After scoring, this piece presses on both halves of a tile and snaps it over a ridge. It hangs from a cutter's lever. Datum: its hinge axis and the score line below it.

- Hinge: a 7 mm thick tongue, with an M6 wave washer on each side that needs a 0.7 mm gap. The tongue's lower edge passes 6.5 mm from the axis and runs on forward, falling at 19.5° while scoring 5 mm tile.
- Hinge screw: 5.9 mm shank, 11.7 mm from head to shoulder, then a 4 mm tail with a lock nut. The shoulder bears inside the far lug; the head must not clamp.
- Height: on 5 mm tile the axis is 28 mm above the tile while scoring, and can sink to 18 mm. The foot must clear the tile in the first case and press in the second.
- Swings 26° forward, and at least 80° back.
- Force: 744 N, equal on both sides, none on the score.
- Grit, damp. 40,000 a year.

Two wings under a fork, with little machining: a die casting in A380 from a plain two-part die that opens along the stroke. Only the hinge holes are drilled.

The underside lies 22.5 mm below the hinge. That clears 5 mm tile by 5.5 mm while scoring and leaves 4.5 mm of travel to snap it. It is arched by 3.5 mm, so only the wing tips touch, about 31 mm each side of the score.

The fork's gap is 8.4 mm: tongue plus two washer gaps. With a 3 mm near lug, the screw's head stands 0.3 mm clear. The near lug is drilled 6 mm and the far one 4.1 mm, to give the shoulder its face. The gap's floor falls away toward the front, so that the foot can swing forward past the tongue.

Bending is highest under the fork: 372 N x 25 mm over about 150 mm³ is some 60 MPa, against a yield of about 160. A rib joins each lug to its wing.

The part in CadQuery (millimetres):

```python
"""Breaker foot."""

import math
import cadquery as cq

DRAFT = 1.5
POCKET_DRAFT = 4
FIN_T = 7
FOOT_SPAN, FOOT_W, FOOT_DROP, FOOT_ARCH, FOOT_LAND = 67, 15, 22.5, 3.5, 4
WING_ROOT, WING_TIP, FORK_W = 11, 5, 14.4
WING_RIB_T, WING_RIB_Y = 3, 15
WAVE_GAP = 0.7
FORK_GAP, CROTCH = FIN_T + 2 * WAVE_GAP, 9.5
SHANK_HOLE = 6
TAIL_HOLE = 4.1


def make_fork_gap():
    """The room between the foot's lugs. Its floor falls away toward the front (+X), so that the foot can swing forward."""
    draft = FOOT_W * math.tan(math.radians(DRAFT))
    sections = []
    for x, wider, lower in ((-FOOT_W, draft, draft), (0, 0, 0), (FOOT_W, draft, FOOT_W)):
        height = 2 * FOOT_DROP + lower
        section = cq.Sketch().rect(FORK_GAP + 2 * wider, height).vertices().fillet(0.6)
        sections.append(section.moved(cq.Location(cq.Vector(0, height / 2 - CROTCH - lower, x))))
    return cq.Workplane("YZ").placeSketch(*sections).loft(ruled=True)


def make_foot_casting():
    # two drooping wings under a fork; the arch keeps the middle off the score
    tip, lug = FOOT_SPAN / 2, FORK_W / 2
    front = (
        cq.Sketch()
        .segment((lug, FOOT_W), (-lug, FOOT_W))
        .segment((-lug, -WING_ROOT))
        .segment((-tip, WING_TIP - FOOT_DROP))
        .segment((-tip, -FOOT_DROP))
        .segment((FOOT_LAND - tip, -FOOT_DROP))
        .arc((0, FOOT_ARCH - FOOT_DROP), (tip - FOOT_LAND, -FOOT_DROP))
        .segment((tip, -FOOT_DROP))
        .segment((tip, WING_TIP - FOOT_DROP))
        .segment((lug, -WING_ROOT))
        .close()
        .assemble()
        .vertices("not >Y")
        .fillet(1.5)
    )
    side = (
        cq.Workplane("XZ")
        .center(0, FOOT_W / 2 - FOOT_DROP)
        .slot2D(2 * FOOT_DROP, FOOT_W, 90)
        .extrude(FOOT_SPAN, both=True)
    )
    foot = (
        cq.Workplane("YZ")
        .placeSketch(front)
        .extrude(FOOT_W / 2 + 1, both=True, taper=DRAFT)
        .intersect(side)
    )
    foot = (
        foot.faces("|X")
        .edges()
        .filter(lambda e: max(e.startPoint().z, e.endPoint().z) < -WING_ROOT)
        .fillet(1)
    )
    # a rib from each lug to its wing
    rib = (
        cq.Workplane("YZ")
        .polyline([(0, 0), (-WING_RIB_Y, -WING_RIB_Y), (WING_RIB_Y, -WING_RIB_Y)])
        .close()
        .extrude(WING_RIB_T / 2, both=True, taper=POCKET_DRAFT)
    )
    return foot.union(rib).cut(make_fork_gap())


foot = (
    make_foot_casting()
    .copyWorkplane(cq.Workplane("XZ"))
    .hole(TAIL_HOLE)
    .copyWorkplane(cq.Workplane("XZ", origin=(0, -FORK_W / 2, 0)))
    .hole(SHANK_HOLE, FORK_W / 2)
)

result = foot
```
